- Takes the drive from a small servo's motor and passes it on, turning 3.3 times slower than the motor and 4.4 times faster than the next wheel.
- Datum: the deck it stands on, z = 0. It turns on a fixed 0.8 mm steel pin.
- Motor pinion, 3.2 mm away: 10 teeth, module 0.15, 20 degrees, shift +0.35. Teeth are free from z = 0.8 to 1.9; below that is a hub 2.2 mm across.
- Next wheel, 4.0 mm away on the opposite side: 44 teeth, module 0.15, shift -0.95, 6.67 mm across, from z = 0.15 to 0.85.
- A stop overhead at z = 1.9.
- Motor: 27,000 rpm free, 0.35 mN m at stall.
- Greased, in damp air; size must not drift.
- 500,000 a year.

The two ratios fix 33 teeth toward the motor and 10 toward the next wheel. The larger set must sit high, because the motor pinion's hub blocks it below 0.8 mm and the next wheel reaches under it. So the pinion is the lower 0.95 mm, which covers the 0.7 mm mate with some to spare, and the wheel is the upper 0.7 mm.

At stall the gear carries 0.35 x 3.3 = 1.16 mN m. At the small pinion's working radius, 4.0 x 10/54 = 0.74 mm, that is 1.6 N on a tooth, which acetal bears. Acetal also keeps its size in damp air, where nylon swells.

The bore is 0.82 mm, 0.02 over the pin. Only about 0.2 mm of wall remains between it and the pinion's tooth roots, so the tool needs a ground core pin on centre.

It is injection moulded through a ring gate on the wheel's upper face, which fills it evenly all round. At 8,200 rpm it must run true.

CAD program (CadQuery, mm):

```python
"""First gear."""

import math
import cadquery as cq

PLAY = 0.02
LEAD_IN = 0.1
# count, module, shift, tip_d, foot_d: the root's round ends at foot_d
FAST_PINION = (10, 0.15, 0.35, 1.91, 1.39)  # on the motor and the first gear
FIRST_WHEEL = (33, 0.15, -0.79, 5.07, 4.62)
PRESSURE_ANGLE = 20
FIRST_FACES = (0.95, 0.7)  # lower and upper face width of each compound gear
PIN_A_D = 0.8


def at_angle(r, angle):
    return r * math.cos(angle), r * math.sin(angle)


def involute_teeth(teeth, z, toward, gap=False):
    """The outline of a spur gear at height z, with a tooth, or a gap, pointing at its mate. Each root is one full round."""
    count, module, shift, tip_d, foot_d = teeth
    pressure, step = math.radians(PRESSURE_ANGLE), 2 * math.pi / count
    base, tip, foot = module * count / 2 * math.cos(pressure), tip_d / 2, foot_d / 2

    def half(r):
        """Half the angle that a tooth takes at radius r."""
        roll = math.acos(base / max(r, base))
        return (math.pi / 2 + 2 * shift * math.tan(pressure)) / count + math.tan(pressure) - pressure - math.tan(roll) + roll

    centre_roll = step / 2 - half(foot)
    root = foot * (1 - math.sin(centre_roll)) / math.cos(centre_roll)
    flank = [base + (tip - base) * (k / 4) ** 2 for k in range(5)]
    first = math.radians(toward) + gap / 2 * step
    outline = cq.Workplane("XY", origin=(0, 0, z)).moveTo(*at_angle(foot, first - half(foot)))
    for k in range(count):
        middle = first + k * step
        rising = [at_angle(r, middle - half(r)) for r in flank]
        falling = [at_angle(r, middle + half(r)) for r in reversed(flank)]
        outline = (
            outline.lineTo(*rising[0])  # inside the base circle the flank is radial
            .spline(rising[1:], includeCurrent=True)
            .threePointArc(at_angle(tip, middle), falling[0])
            .spline(falling[1:], includeCurrent=True)
            .lineTo(*at_angle(foot, middle + half(foot)))
            .threePointArc(at_angle(root, middle + step / 2), at_angle(foot, middle + step - half(foot)))
        )
    return outline.close()


lower = involute_teeth(FAST_PINION, 0, 0)
upper = involute_teeth(FIRST_WHEEL, FIRST_FACES[0], 180, gap=True)
faces = FIRST_FACES
pin_d = PIN_A_D

result = (
    lower.extrude(faces[0])
    .union(upper.extrude(faces[1]))
    .cut(cq.Workplane("XY").circle((pin_d + PLAY) / 2).extrude(sum(faces)))
    .faces("<Z")
    .edges(cq.selectors.NearestToPointSelector((0, 0, 0)))
    .chamfer(LEAD_IN / 2)
)
```
